When a plug's boot is moulded on, hot elastomer enters the plug from behind. This part keeps it away from the wires and holds a wire guide in its pocket. Datum: the housing's rear end on the cable's axis, z forward, y up.
- Housing cavity at z = 5.9 to 7.1: about 9.1 wide and 5.5 high, 0.5° draft, lower corner at -x cut 1 mm at 45°. A cable slot 3.5 mm wide in the floor. The roof is open here: a window 8.7 mm wide begins at z = 3.3, and the melt fills it too. Slot and window end at z = 7.1, and there the cavity's top steps down to y = 2.4, which forms a shoulder.
- Cable jacket, 6 mm across, pushes from z = 5.9.
- Eight 0.95 mm wires pass through the middle as a bundle 4.75 mm across.
- Wire guide: rear face at z = 13.9, 8.8 x 3 mm, centre at y = -0.8. Its end wires enter at (3.57, -0.36) and (-3.57, -1.25).
- Yearly need: 1,000,000.

The part has to seal against melt, so it is a plate that fits the cavity's taper and is pressed against the shoulder by the jacket. It is 1.2 mm thick, the full distance from jacket to shoulder. Tongues above and below, 6.4 mm over both, reach into the window and the floor's slot and bear on their ends. Under the window no roof covers the plate's top edge, so there the shoulder alone seals, over a height of 0.34 mm beside the tongue. The cut corner lets it in one way only.

The hole is 4.8 mm, just enough for the wire bundle, and the jacket overlaps it by 0.6 mm all round.

Two legs, 1.1 mm square at the root, run forward and stop 0.1 mm short of the wire guide, so it cannot back out of its pocket. They stand at opposite ends, one low and one high, each beside the end wire of the other row, with about 0.2 mm to spare.

Nylon 6 in a V-0 grade stands the brief heat of the melt. The part is injection moulded, and the legs have 0.5° of draft.

The part in OpenSCAD (millimetres):

```openscad
// Sled.

$fn = 96;

PLUG_W = 11.68;
PLUG_H = 8;
FLOOR = -PLUG_H / 2;
ROOF = PLUG_H / 2;
SHEET = 0.2;
DRAFT = 0.5;
WINDOW_END = 7.1;
// slots in floor and roof let the round cable in
CAVITY_H = 5.6;
CABLE_SLOT = 3.6;
WALL_LEAN = 4;
BAR_W = 8.8;
BAR_H = 3;
BAR_L = 2.8;
BAR_Z = 13.9;
BAR_PLAY = 0.1;
BAR_KEY = 0.6;
ROW_Y = -0.8;
SLED_T = 1.2;
SLED_H = 6.4;
SLED_BORE = 4.8;
LEG_W = 1.1;
LEG_AT = [3.75, 0.8];
JACKET_END = WINDOW_END - SLED_T;
eps = 0.01;

function slope(angle) = tan(angle);

// The load bar's outline with its cut corner, made larger by grow, between two heights; above the bar the sides lean in.
function keyed_outline(grow, low, high) =
    let (
        side = BAR_W / 2 + grow,
        top = ROW_Y + BAR_H / 2 + grow,
        cut = ROW_Y - BAR_H / 2 + BAR_KEY - grow * slope(45 / 2),
        lean = side - (high - top) * slope(WALL_LEAN)
    )
    [[side, low], [side, top], [lean, high], [-lean, high], [-side, top], [-side, cut], [cut - low - side, low]];

// A convex outline that narrows by DRAFT up to height h, and runs on by eps at both ends.
module drafted(h) {
    hull() {
        translate([0, 0, -eps])
            linear_extrude(eps)
                children();
        translate([0, 0, h])
            linear_extrude(eps)
                offset(delta = -h * slope(DRAFT))
                    children();
    }
}

// The room for the jacket and the sled, which narrows toward the nose.
module plug_cavity() {
    seat = CAVITY_H / 2 - WINDOW_END * slope(DRAFT);
    grow = BAR_PLAY / 2 + (BAR_Z + BAR_L) * slope(DRAFT);

    intersection() {
        rotate([90, 0, 90])
            linear_extrude(PLUG_W, center = true)
                polygon([
                    [-CAVITY_H / 2, 0], [CAVITY_H / 2, 0],
                    [seat, WINDOW_END], [seat, WINDOW_END + eps],
                    [-seat, WINDOW_END + eps], [-seat, WINDOW_END]
                ]);
        drafted(WINDOW_END)
            polygon(keyed_outline(grow, FLOOR, ROOF));
    }
    // The cable's slots
    drafted(WINDOW_END)
        square([CABLE_SLOT, PLUG_H + 2 * SHEET], center = true);
}

module plate() {
    intersection() {
        translate([0, 0, JACKET_END])
            linear_extrude(SLED_T)
                difference() {
                    square([PLUG_W, SLED_H], center = true);
                    circle(d = SLED_BORE);
                }
        plug_cavity();
    }
}

module legs() {
    leg_l = BAR_Z - BAR_PLAY - WINDOW_END;
    for (way = [1, -1])
        translate([way * LEG_AT[0], ROW_Y - way * LEG_AT[1], WINDOW_END - eps])
            linear_extrude(leg_l + eps, scale = 1 - 2 * leg_l * slope(DRAFT) / LEG_W)
                square(LEG_W, center = true);
}

// A plate that the jacket's end pushes onto its taper seat, where it shuts the boot's melt off from the wires; its legs push the load bar home.
module sled() {
    union() {
        plate();
        legs();
    }
}

sled();
```
